The control face of a car radio comes off and goes in a pocket. This part closes its rear. Datum: middle of the face, x right, y up, in mm.

- Front shell: 173 x 46, corners 3, hollow 170 x 43. Only 1.6 is free between its rim and the radio.
- Circuit board: rear side 3 in front of the rim; to be clamped against shell posts for 2.2 tapping screws at -78/17, -40/-9, 60/-9 and 69/16.
- Keys are pushed with up to 20 N. The board is free for support at -46, -20, 6 and 58/-18, and at -63.5/-2.5, -75.3/-14.3, -37.5/16, 74/0 and 13/0.
- Cassette slot: 65 x 13 at 9/12.8. Cassettes must leave even if the face sits 0.3 high.
- Connector: 18 x 6 at 30/-16.8.
- Radio's hook: 7.5 wide at x 77, underside at y 12, catches upward behind an edge at y 14.7, withdraws 2.4 downward. A release stem and its stop need 3 x 3 at 77/15.
- Radio's left pockets: 8.6 wide at y ±12, out to x -89.
- 200,000 a year.

With 1.6 mm free behind the rim, the plate is 1.5 mm thick. ABS suits a part that lives in pockets and is clipped on daily, and one moulding brings every stud and opening.

A lip 1.5 mm high and 1 mm thick centres it in the shell with 0.1 mm play a side; it is left out round the cassette slot. Four pillars rise 3 mm to the board, so the screws clamp shell, board and back together. Their heads sink into wells and stay 0.7 mm below the surface, clear of the radio.

Nine studs of 2 mm bear the board at the free places. At 20 N on one stud, about 1.9 mm across at its tip, the stress is 7 MPa.

Two lugs, 8 mm wide, stand out 2 mm on the left and go into the pockets. On the right, the window's upper edge at y 14.7 is what the hook holds, and a smaller opening in its middle passes the release stem. The slot's sill is 0.3 mm lower than the slot, so a face that sits high doesn't trap the cassette.

CAD program (FreeCAD, mm):

```python
"""Face back. x and y as in the brief; z runs forward from the front of the radio's case, and the shell's rim lies at z 6.6."""

import FreeCAD as App
import Part
from FreeCAD import Vector
from math import cos, radians, sin, tan

BOARD_TOP = -19.8
LINK_X, LINK_W, LINK_H = 30, 18, 6  # 12-pin link to the face plate
WALL = 1.5
PLAY = 0.2
FLOOR = (3.5, 5)  # the radio's wall behind the face, its rear and front side
FACE_W, FACE_H, FACE_R, FACE_Z = 173, 46, 3, (6.6, 20)  # outline of the face plate
BACK_Z, PANEL_Z = (FLOOR[1] + 0.1, FACE_Z[0]), (9.6, 11.2)  # back cover and display board
FACE_SCREWS, FACE_SEAT = [(-78, 17), (-40, -9), (60, -9), (69, 16)], 7.6
MIDDLE_PROP = (13, 0)  # the stud behind the middle of the display board
LUG_Y, LUG_W, LUG_L = (-12, 12), 8, 2  # lugs at the face plate's left end
SLOT, SLOT_W, SLOT_H = (9, 12.8), 65, 13  # for an IEC 60094-7 cassette, 63.8 x 12
SILL_DROP = 0.3
PAD = (-63.5, -2.5)
ARC_R = (14, 19.5)
PRESET_X = -46
PRESET_Y = -18.3
PRESET_PITCH = 26
ROUND_KEYS = [(-47.5, 5), (-47.5, -3), (74, 4.5), (74, -5.5)]
TAPE_KEYS = [(-37.5, 16), (58, 16)]
RELEASE = (77, 15)
LATCH_W = 7.5
CATCH_Y = 14.7


def polar(centre, radius, angle):
    return centre[0] + radius * cos(radians(angle)), centre[1] + radius * sin(radians(angle))


ARC_MID, PRESETS = sum(ARC_R) / 2, [PRESET_X + k * PRESET_PITCH for k in range(5)]


def rounds(spots, d, z0, z1, draft=0):
    """Round studs from z0 up to z1; draft narrows them on the way."""
    h = z1 - z0
    if draft:
        top = d / 2 - h * tan(radians(draft))
        return [Part.makeCone(d / 2, top, h, Vector(x, y, z0)) for x, y in spots]
    return [Part.makeCylinder(d / 2, h, Vector(x, y, z0)) for x, y in spots]


def oblongs(spots, w, h, z0, z1, r=0.5):
    """Blocks with rounded corners from z0 up to z1."""
    blocks = []
    for x, y in spots:
        box = Part.makeBox(w, h, z1 - z0, Vector(x - w / 2, y - h / 2, z0))
        upright = [e for e in box.Edges if abs(e.tangentAt(e.FirstParameter).z) > 0.9]
        blocks.append(box.makeFillet(r, upright))
    return blocks


def link_window():
    return oblongs([(LINK_X, BOARD_TOP + LINK_H / 2)], LINK_W + 1, LINK_H + 1, *BACK_Z)


def panel_props():
    """Studs of the back cover that bear the display board under its keys and in its middle."""
    return [(x, PRESET_Y + 0.3) for x in PRESETS if abs(x - LINK_X) > LINK_W / 2] + [PAD, polar(PAD, ARC_MID, 225), TAPE_KEYS[0], (ROUND_KEYS[-1][0], 0), MIDDLE_PROP]


plate = (
    oblongs([(0, 0)], FACE_W, FACE_H, *BACK_Z, FACE_R)[0]
    .fuse(oblongs([(-FACE_W / 2, y) for y in LUG_Y], 2 * LUG_L, LUG_W, *BACK_Z, 1))
    .cut(oblongs([(SLOT[0], SLOT[1] - SILL_DROP / 2)], SLOT_W, SLOT_H + SILL_DROP, *BACK_Z, 1))
    .cut(link_window())
    .cut(oblongs([(RELEASE[0], CATCH_Y - 2.6)], LATCH_W + 1, 5.2, *BACK_Z))
    .cut(oblongs([RELEASE], 3.6, 4, *BACK_Z))
)

LIP_Z = (BACK_Z[1], BACK_Z[1] + 1.5)
lip = (
    oblongs([(0, 0)], FACE_W - 2 * WALL - PLAY, FACE_H - 2 * WALL - PLAY, *LIP_Z, FACE_R - WALL)[0]
    .cut(oblongs([(0, 0)], FACE_W - 2 * WALL - 2.2, FACE_H - 2 * WALL - 2.2, *LIP_Z))
    .cut(oblongs([SLOT], SLOT_W + 4, SLOT_H + 8, *LIP_Z))
)

result = (
    plate.fuse(lip)
    .fuse(rounds(FACE_SCREWS, 7.4, BACK_Z[1], PANEL_Z[0], 1))
    .fuse(rounds(panel_props(), 2, BACK_Z[1], PANEL_Z[0], 1))
    .cut(rounds(FACE_SCREWS, 4.8, BACK_Z[0], FACE_SEAT))
    .cut(rounds(FACE_SCREWS, 2.4, FACE_SEAT, PANEL_Z[0]))
    .removeSplitter()
)
Part.show(result)
```
